- One of two arms that hold a trailing nose wheel and work its spring.
- Datum: the pivot, an M3 screw through a 12.4 long sleeve in the steering post.
- Wheel axle: 6 mm, 48 behind the pivot. Hub and spacers are 26 wide between the arms.
- Spring unit: an M3 screw through another 12.4 sleeve, 38 ahead of the pivot, in line with axle and pivot.
- Tyre: 75 in diameter, 22 wide, with rounded shoulders.
- In a hard landing the wheel takes 1100 N, shared by both arms. At full travel the axle is 42 behind the pivot, measured level.
- Runway grit and water.
- The same piece should serve left and right; 300 a year.

The arms must be 12.4 apart at the post and 26 apart at the wheel, so each has to step outward by 6.8. A flat blank with two bends on the brake does this cheaply, and since its outline is symmetrical, it turns over to serve the other side.

S355 sheet of 2.5 mm bends at a 2.5 radius. The arm is widest at the pivot, 17 mm, where the moment peaks: 550 N x 42 mm over 120 mm³ is 193 MPa. The steel yields at 355, which leaves room for the twist that the step adds. From there it tapers to 13 round the axle and 9 at the spring.

The bends are 35° and lie between 6 and 18 behind the pivot. That is early enough to keep 1.7 mm from the tyre's shoulder, which is rounded at a radius of 10. Holes are 3.1 and 6.1. Tumbling takes off the laser's edge, and zinc keeps rust away.

The model, in CadQuery:

```python
"""Fork arm."""

import math
import cadquery as cq

NOSE_WHEEL_D = 75
HUB_WIDE = 22
THIN_SPACER = 2
AXLE_HOLE = 6.1
PIVOT_Z, FORK_LEAN, FORK_FRONT, FORK_T, FORK_WIDE, FORK_ENDS = 81, 25, 38, 2.5, 17, (9, 13)
FORK_REAR = (PIVOT_Z - NOSE_WHEEL_D / 2) / math.cos(math.radians(FORK_LEAN))
FORK_GAP, FORK_SPREAD, FORK_KNEE, FORK_BEND, FORK_RADIUS = 12.4, HUB_WIDE + 2 * THIN_SPACER, 6, 35, 2.5


def sin(degrees):
    return math.sin(math.radians(degrees))


def cos(degrees):
    return math.cos(math.radians(degrees))


def tangent_point(x, diameter, lean, side):
    """Where a side line touches the circle at x."""
    return (x + diameter / 2 * lean, side * diameter / 2 * math.sqrt(1 - lean**2))


JOGGLE = (FORK_SPREAD - FORK_GAP) / 2
JOGGLE_FLAT = (JOGGLE - (2 * FORK_RADIUS + FORK_T) * (1 - cos(FORK_BEND))) / sin(FORK_BEND)
FORK_KNEE_END = FORK_KNEE + (2 * FORK_RADIUS + FORK_T) * sin(FORK_BEND) + JOGGLE_FLAT * cos(FORK_BEND)


def fork_outline():
    """About the pivot, x toward the axle."""
    front = (FORK_ENDS[0] - FORK_WIDE) / 2 / FORK_FRONT
    rear = (FORK_WIDE - FORK_ENDS[1]) / 2 / FORK_REAR
    start = tangent_point(-FORK_FRONT, FORK_ENDS[0], front, 1)
    return (
        cq.Workplane("XY")
        .moveTo(*start)
        .lineTo(*tangent_point(0, FORK_WIDE, front, 1))
        .threePointArc((0, FORK_WIDE / 2), tangent_point(0, FORK_WIDE, rear, 1))
        .lineTo(*tangent_point(FORK_REAR, FORK_ENDS[1], rear, 1))
        .threePointArc((FORK_REAR + FORK_ENDS[1] / 2, 0), tangent_point(FORK_REAR, FORK_ENDS[1], rear, -1))
        .lineTo(*tangent_point(0, FORK_WIDE, rear, -1))
        .threePointArc((0, -FORK_WIDE / 2), tangent_point(0, FORK_WIDE, front, -1))
        .lineTo(*tangent_point(-FORK_FRONT, FORK_ENDS[0], front, -1))
        .threePointArc((-FORK_FRONT - FORK_ENDS[0] / 2, 0), start)
        .close()
        .pushPoints([(-FORK_FRONT, 0), (0, 0)])
        .circle(3.1 / 2)
        .pushPoints([(FORK_REAR, 0)])
        .circle(AXLE_HOLE / 2)
    )


def knee(radius, angle):
    return (FORK_KNEE + radius * sin(angle), FORK_RADIUS + FORK_T - radius * cos(angle))


def shin(radius, angle):
    return (FORK_KNEE_END - radius * sin(angle), JOGGLE - FORK_RADIUS + radius * cos(angle))


INNER, OUTER = FORK_RADIUS, FORK_RADIUS + FORK_T

arm = (
    cq.Workplane("XZ")
    .moveTo(-2 * FORK_FRONT, 0)
    .lineTo(*knee(OUTER, 0))
    .threePointArc(knee(OUTER, FORK_BEND / 2), knee(OUTER, FORK_BEND))
    .lineTo(*shin(INNER, FORK_BEND))
    .threePointArc(shin(INNER, FORK_BEND / 2), shin(INNER, 0))
    .lineTo(2 * FORK_REAR, JOGGLE)
    .lineTo(2 * FORK_REAR, JOGGLE + FORK_T)
    .lineTo(*shin(OUTER, 0))
    .threePointArc(shin(OUTER, FORK_BEND / 2), shin(OUTER, FORK_BEND))
    .lineTo(*knee(INNER, FORK_BEND))
    .threePointArc(knee(INNER, FORK_BEND / 2), knee(INNER, 0))
    .lineTo(-2 * FORK_FRONT, FORK_T)
    .close()
    .extrude(FORK_WIDE, both=True)
    .intersect(fork_outline().extrude(2 * JOGGLE, both=True))
)

result = arm
```
